A robot's battery slides into its chassis from behind, and something must keep it from lifting or shifting sideways. Design that piece; 150 are needed a year.

- Battery: 200 mm wide, 64 mm high, 236 mm long, 6 kg, hard case. It must slide in and out with the piece in place.
- It lies on a 1.5 mm tray. The tray has an ear on each side, with a hole over an M4 thread in the chassis, 112.5 mm from the battery's middle plane and halfway along it. The ears are level with the battery's underside.
- Other parts stop the battery lengthwise.
- If the robot falls over, the piece must hold the battery's weight of 59 N.
- Beside the ears, the wheel units begin 121 mm from the middle plane.
- Dry indoor use.

A hat-shaped strap over the pack needs only the two threads that are there. It is laser cut from 1.5 mm steel sheet, bent four times and zinc plated, with no tool of its own.

The strap doesn't clamp. It stands 1 mm clear of the battery on top and on each side, so the pack slides under it freely. It is 30 mm wide. If the whole 59 N were spread evenly over the 203 mm between the legs' middles, the bending moment would be 1.5 N·m and the stress 133 MPa, just under the 140 MPa that this sheet is good for. A hard, flat case bears nearer the legs, so the real stress is lower.

The feet turn outward to 4.5 mm holes at 112.5 mm and end at 119 mm, which leaves 2 mm to the wheel units. Their corners are rounded to 3 mm. All bends have an inside radius equal to the sheet's thickness.

CAD program (CadQuery, mm):

```python
"""Battery strap. z = 0 is the underside of its top, 65 mm above the tray's ears."""

import cadquery as cq

SIDES = (1, -1)
CLEAR = {2.5: 2.9, 3: 3.4, 4: 4.5, 5: 5.5, 6: 6.6, 8: 9}  # ISO 273 clearance holes
BATTERY = (200, 236, 64)
BATTERY_SHEET = 1.5
STRAP_W = 30
STRAP_PLAY = 1
STRAP_SCREW_X = 112.5

t, half = BATTERY_SHEET, BATTERY[0] / 2 + STRAP_PLAY - BATTERY_SHEET
drop = BATTERY[2] + STRAP_PLAY - 3 * t
foot = -drop - 3 * t  # underside of the tabs
tip = STRAP_SCREW_X + 6.5

# Half of the bent sheet, seen from the front; each bend has an inside radius of t
strap = (
    cq.Workplane("XZ")
    .lineTo(half, 0)
    .tangentArcPoint((t, -t))
    .lineTo(half + t, -t - drop)
    .tangentArcPoint((2 * t, -2 * t))
    .lineTo(tip, foot)
    .lineTo(tip, foot + t)
    .lineTo(half + 3 * t, foot + t)
    .tangentArcPoint((-t, t))
    .lineTo(half + 2 * t, -t)
    .tangentArcPoint((-2 * t, 2 * t))
    .lineTo(0, t)
    .close()
    .extrude(STRAP_W / 2, both=True)
    .mirror("YZ", union=True)
)

# Round corners and screw holes of the tabs
strap = strap.edges("|Z and (>X or <X)").fillet(3)
result = (
    strap.copyWorkplane(cq.Workplane("XY", origin=(0, 0, t)))
    .pushPoints([(side * STRAP_SCREW_X, 0) for side in SIDES])
    .hole(CLEAR[4])
)
```
